- A door latch of 3 mm plate swings through 12 degrees on this part, outside a cabinet. 600 a year.
- Datum: the flat face that carries the latch. A washer 2 mm thick lies on it, under the latch.
- The latch has a 10 mm hole and must swing freely by a light spring of about 8 N.
- An M6 thread sits behind the face, on the same axis, and its screw has to be fully tight.
- The door's seal pulls on the latch with about 50 N, square to the axis.
- The latch may not lift off the pivot.

A screw through the latch alone would either clamp it or stay loose. This pivot is a shouldered bush that takes the screw's force past the latch, so the screw can be tight while the latch swings.

The body is 9.7 mm across in a 10 mm hole and 5.4 long. Washer and latch take 5 mm of that, which leaves 0.4 mm of end play, enough for a light spring to move the latch even when the plate isn't quite flat. A rim 16 mm across and 2 thick keeps the latch on.

The bore is 6.4 mm, a plain clearance for M6. The 50 N from the seal is a trifle for this section, so free-cutting steel will do. It is turned from 16 mm bright bar in one clamping and zinc plated.

CAD program (OpenSCAD, mm):

```openscad
// Latch pivot.

$fn = 96;

PLAY = 0.3;
THIN = 1.5;
BOX_W = 458;
WALL = BOX_W / 2;
PIVOT_D = 10;
LATCH_AT = [WALL + 3.6, 45, 187];
LATCH_T = 3;

length = LATCH_AT[0] + LATCH_T + PLAY - WALL - THIN;
head = 16;
rim = 2;
bore = 6.4;
eps = 0.01;

module pivot() {
    difference() {
        union() {
            cylinder(d = PIVOT_D - PLAY, h = length + eps);
            translate([0, 0, length])
                cylinder(d = head, h = rim);
        }
        translate([0, 0, -eps])
            cylinder(d = bore, h = length + rim + 2 * eps);
    }
}

pivot();
```
